This piece closes the back of a servo motor's frame, carries the rear bearing and gives the encoder its seat. Zero is the joint with the frame; plus is toward the shaft's tip.

The frame is 79.5 square, its corners cut back to 26 from both centre lines (radius 7) to clear the motor's mounting bolts, with a 75 H7 bore (O-ring cord 1.5). The bearing is 35 x 11, front face at +6.5, and must slide, pushed forward by a wave washer 1.7 high at 210 N. It takes 279 N sideways. A 14 mm shaft neck passes through. Resin with a 45 bore starts at +4.7.

At -9 sit the encoder, centred on a 20 mm pilot with two M3 screws at radius 26.5 (180° and 315°), and a cover with a 68 bore (cord 2). Cover screws are M3 at (21.5, 35.5), every quarter turn. Four M4 tie screws at (-21.5, 35.5), likewise repeated, seat at -6.5. An earth terminal 5.5 wide passes through and is screwed to bare metal.

IP65; 50,000 a year.

Spigots, bearing seat and encoder seat all share one axis, so I cast the bracket in A380 and turn them. It is painted outside, with the encoder's seat masked for the earth terminal.

The bearing boss is 41.5 mm across and reaches forward into the resin's 45 mm bore. The bearing therefore overlaps the winding's end by 1.8 mm, which saves that much length. The seat is H6, so that the ring can slide. A groove at its middle takes an O-ring that centres the ring and stops it creeping. The washer rests on a floor at -6.2.

The web is 3.5 mm thick, with eight low ribs from boss to wall. Bosses behind the encoder and earth screws give their M3 threads 8 mm of depth.

Both outer spigots are 4 mm long. The cover's has a deeper groove for its 2 mm cord, since a moulded bore varies more. A 6.5 mm hole passes the earth terminal, and open notches let a driver reach the tie screws.

The model, in CadQuery:

```python
"""Rear bracket. z = 0 is the joint with the frame.

Only Z_FRAME, Z_REAR and Z_REAR_BEARING count from the motor's flange face, which lies at +88.5.
"""

import math
import cadquery as cq

FLANGE = 80
BODY, RELIEF, RELIEF_R, BODY_EDGE = 79.5, 26, 7, 0.8  # square with its corners relieved for the mounting bolts
FRONT_LEN = 20
FRAME_LEN = 68.5
REAR_LEN = 9
SCREW_NEAR, SCREW_FAR = 21.5, 35.5  # tie and cover screws, from the two centre lines
TIE_HOLE = 4.5
TIE_SEAT = 6.5
TIE_NOTCH_R = 4.5
SMALL_THREAD = 3
Z_FRAME = -FRONT_LEN
Z_REAR = Z_FRAME - FRAME_LEN
STOCK, CAST_R, ROOT_R, WEB = 0.5, 1, 0.5, 3.5  # machining stock, fillets and walls of the brackets
SIDE_DRAFT = 0.7
CORE_DRAFT = 2
LEAD = 0.5  # lead-in chamfers
STATOR_D = 75
COVER_BORE = 68
SPIGOT_LEN, SPIGOT_PLAY, SPIGOT_INSIDE, COVER_PLAY = 4, 0.03, 68.4, 0.2
GLAND = dict(cord=1.5, width=2, depth=1.15, land=0.6)
COVER_GLAND = dict(cord=2, width=2.5, depth=1.5, land=0.5)
REAR_BEARING = dict(bore=15, outside=35, width=11, ring=21.4, corner=0.4)  # 6202
Z_REAR_BEARING = -82
CREEP_GLAND = dict(cord=1.5, width=2, depth=1.25)  # its O-ring centres the floating rear ring, and keeps it from creeping
REAR_BOSS_D = 41.5
WAVE_HIGH = 1.7
RIB_COUNT = 8
RIB_T = 2.6
REAR_RIB_H = 4
LOBE_SLANT = 24
LOBE_TO = 24
LOBE_BESIDE_SCREW = 17.8
LOBE_WALL = 1.8
REAR_LOBE_DEPTHS = (3.5, 5.5)
NECK_HOLE = 15
ENCODER_PILOT, ENCODER_PILOT_H, ENCODER_RECESS = 20, 2, 61
LUG_AT = 26.5
LUG_TURNS = (180, 315)
LUG_D = 7
BOSS_TOP = -1
EARTH_TURN = 0
EARTH_HOLE_TURN = 58
EARTH_HOLE = 6.5
EARTH_HOLE_EDGE = 0.4


def polar(radius, degrees):
    return radius * math.cos(math.radians(degrees)), radius * math.sin(math.radians(degrees))


def turned(point, degrees):
    """A point of the plane, turned about the origin."""
    c, s = polar(1, degrees)
    return point[0] * c - point[1] * s, point[0] * s + point[1] * c


def lean(depth, degrees):
    """What a draft takes off a side over a depth."""
    return abs(depth) * math.tan(math.radians(degrees))


TIE_POINTS = [turned((-SCREW_NEAR, SCREW_FAR), 90 * k) for k in range(4)]
COVER_POINTS = [turned((SCREW_NEAR, SCREW_FAR), 90 * k) for k in range(4)]
LUG_POINTS = [polar(LUG_AT, a) for a in LUG_TURNS]
EARTH_POINT, EARTH_HOLE_POINT = polar(LUG_AT, EARTH_TURN), polar(LUG_AT, EARTH_HOLE_TURN)


def revolved(points):
    """A round feature from its (radius, z) outline."""
    return cq.Workplane("XZ").polyline(points).close().revolve(360, (0, 0, 0), (0, 1, 0))


def drafted(sketch, z0, z1, degrees):
    """A sketch drawn from z0 to z1, narrowing by its draft."""
    return cq.Workplane("XY", origin=(0, 0, z0)).placeSketch(sketch).extrude(z1 - z0, taper=degrees)


def body_outline(inset=0):
    """The square with relieved corners."""
    size, wall = BODY - 2 * inset, RELIEF - inset
    return (
        cq.Sketch()
        .rect(size, size)
        .rarray(2 * wall + size, 2 * wall + size, 2, 2)
        .rect(size, size, mode="s")
        .reset()
        .vertices("not(<X or >X or <Y or >Y)")
        .fillet(RELIEF_R + inset)
        .reset()
        .vertices("<X or >X or <Y or >Y")
        .fillet(BODY_EDGE - inset)
        .reset()
    )


def tie_notches():
    """Room for the heads of the tie screws, open to the outside."""
    reach = 2 * TIE_NOTCH_R
    centre = (-SCREW_NEAR + TIE_NOTCH_R - reach, SCREW_FAR - TIE_NOTCH_R + reach)
    return (
        cq.Sketch()
        .push([turned(centre, 90 * k) for k in range(4)])
        .rect(2 * reach, 2 * reach)
        .reset()
        .vertices()
        .fillet(TIE_NOTCH_R)
        .reset()
    )


def ribbed_room(boss_d, boss_top, floor, rib_top):
    """The room between a bearing boss and a bracket's wall, crossed by ribs."""
    neck, wall, draft = boss_d / 2, SPIGOT_INSIDE / 2, lean(boss_top - floor, CORE_DRAFT)
    ribs = (
        cq.Workplane("XY", origin=(0, 0, floor))
        .polarArray((neck + wall) / 2, 0, 360, RIB_COUNT)
        .rect(wall - neck + 2 * CAST_R, RIB_T + lean(rib_top - floor, CORE_DRAFT))
        .extrude(rib_top - floor, taper=CORE_DRAFT)
    )
    room = (
        revolved([(neck, boss_top), (wall, boss_top), (wall - draft, floor), (neck + draft, floor)])
        .edges("<Z")
        .fillet(CAST_R)
        .rotate((0, 0, 0), (0, 0, 1), 180 / RIB_COUNT)
        .cut(ribs)
    )
    flanks = room.faces().filter(lambda face: face.geomType() in ("PLANE", "BSPLINE") and abs(face.normalAt().z) < 0.5)
    return flanks.edges().filter(lambda edge: abs(edge.Center().z - rib_top) > ROOT_R).fillet(ROOT_R)


def lobe_pocket(spigot, side, to, radius):
    """A pocket in a joint face, outside its spigot, in the upper lobe on one hand."""
    clear, top, (s, c) = spigot / 2 + STOCK + LEAD / 2, BODY / 2 - LOBE_WALL, polar(1, 90 - LOBE_SLANT)
    points = [(side * x, y) for x, y in (((clear - top * c) / s, top), (to, (clear - to * s) / c), (to, top))][::side]
    return cq.Sketch().polygon([*points, points[0]]).vertices().fillet(radius).reset()


def spigot_line(bore, play, root, way, gland=GLAND):
    """(radius, z) along a spigot with its O-ring groove, from the root to the tip."""
    r, floor, near, far = (bore - play) / 2, bore / 2 - gland["depth"], gland["land"], gland["land"] + gland["width"]
    steps = [(r, 0), (r, near), (floor, near), (floor, far), (r, far), (r, SPIGOT_LEN - LEAD), (r - LEAD, SPIGOT_LEN)]
    return [(x, root + way * z) for x, z in steps]


REAR_SEAT_TOP = Z_REAR_BEARING - Z_REAR
REAR_SEAT_FLOOR = REAR_SEAT_TOP - REAR_BEARING["width"] - WAVE_HIGH
REAR_SEAT_MIDDLE = REAR_SEAT_TOP - REAR_BEARING["width"] / 2


def rear_casting():
    """The rear bracket before it is turned and drilled; z = 0 is the face that meets the frame."""
    back, floor, boss = -REAR_LEN - STOCK, WEB - REAR_LEN, REAR_SEAT_TOP + STOCK
    casting = (
        cq.Workplane("XY")
        .placeSketch(
            body_outline().moved(cq.Location((0, 0, STOCK))),
            body_outline(lean(STOCK - back, SIDE_DRAFT)).moved(cq.Location((0, 0, back))),
        )
        .loft()
        .cut(drafted(tie_notches(), back, -TIE_SEAT, CORE_DRAFT))
    )
    # stock for the bearing boss and the spigots for the frame, the cover and the encoder
    casting = casting.union(cq.Workplane("XY", origin=(0, 0, STOCK)).circle(STATOR_D / 2 + STOCK).extrude(boss - STOCK))
    casting = casting.union(cq.Workplane("XY", origin=(0, 0, back)).circle(COVER_BORE / 2 + STOCK).extrude(-SPIGOT_LEN))
    # room round the bearing boss, with bosses for the encoder's and the earth screws
    casting = casting.cut(ribbed_room(REAR_BOSS_D, boss, floor, floor + REAR_RIB_H))
    casting = casting.union(
        cq.Workplane("XY", origin=(0, 0, floor))
        .pushPoints([*LUG_POINTS, EARTH_POINT])
        .circle(LUG_D / 2)
        .extrude(BOSS_TOP - floor, taper=CORE_DRAFT)
    )
    # the lobes are cored
    for side, to, depth in zip((1, -1), (LOBE_TO, LOBE_BESIDE_SCREW), REAR_LOBE_DEPTHS):
        core = drafted(lobe_pocket(STATOR_D, side, to, CAST_R), STOCK, -depth, 2 * CORE_DRAFT).edges("<Z").fillet(ROOT_R)
        for k in range(4):
            casting = casting.cut(core.rotate((0, 0, 0), (0, 0, 1), 90 * k))
    return casting


far, bore, pilot, pilot_end = FLANGE, REAR_BEARING["outside"] / 2, ENCODER_PILOT / 2, -REAR_LEN - ENCODER_PILOT_H
between, past = (SPIGOT_INSIDE + REAR_BOSS_D) / 4, 2 * STOCK

# the frame's spigot, the bearing's seat, the encoder's seat and the cover's spigot: all turned
bracket = rear_casting().cut(revolved([
    (far, 0), *spigot_line(STATOR_D, SPIGOT_PLAY, 0, 1), (between, SPIGOT_LEN), (between, REAR_SEAT_TOP),
    (bore + LEAD, REAR_SEAT_TOP), (bore, REAR_SEAT_TOP - LEAD), (bore, REAR_SEAT_FLOOR), (NECK_HOLE / 2, REAR_SEAT_FLOOR), (NECK_HOLE / 2, pilot_end),
    (pilot - LEAD, pilot_end), (pilot, pilot_end + LEAD), (pilot, -REAR_LEN), (ENCODER_RECESS / 2, -REAR_LEN), (ENCODER_RECESS / 2, -REAR_LEN - SPIGOT_LEN),
    *spigot_line(COVER_BORE, COVER_PLAY, -REAR_LEN, -1, COVER_GLAND)[::-1], (far, -REAR_LEN),
    (far, -REAR_LEN - SPIGOT_LEN - past), (0, -REAR_LEN - SPIGOT_LEN - past), (0, REAR_SEAT_TOP + past), (far, REAR_SEAT_TOP + past)]))
bracket = bracket.cut(
    cq.Workplane("XY", origin=(0, 0, REAR_SEAT_MIDDLE - CREEP_GLAND["width"] / 2))
    .circle(bore + CREEP_GLAND["depth"])
    .extrude(CREEP_GLAND["width"])
)

earth_hole = cq.Workplane("XY", origin=(*EARTH_HOLE_POINT, -REAR_LEN))
bracket = bracket.cut(earth_hole.circle(EARTH_HOLE / 2).extrude(REAR_LEN))
bracket = bracket.cut(
    cq.Workplane("XY", origin=(*EARTH_HOLE_POINT, -REAR_LEN))
    .circle(EARTH_HOLE / 2 + EARTH_HOLE_EDGE)
    .extrude(EARTH_HOLE_EDGE, taper=45)
)

bracket = bracket.cut(cq.Workplane("XY").pushPoints(TIE_POINTS).circle(TIE_HOLE / 2).extrude(-TIE_SEAT))
bracket = bracket.cut(
    cq.Workplane("XY")
    .pushPoints([*COVER_POINTS, *LUG_POINTS, EARTH_POINT])
    .circle(SMALL_THREAD / 2)
    .extrude(-REAR_LEN)
)

result = bracket
```
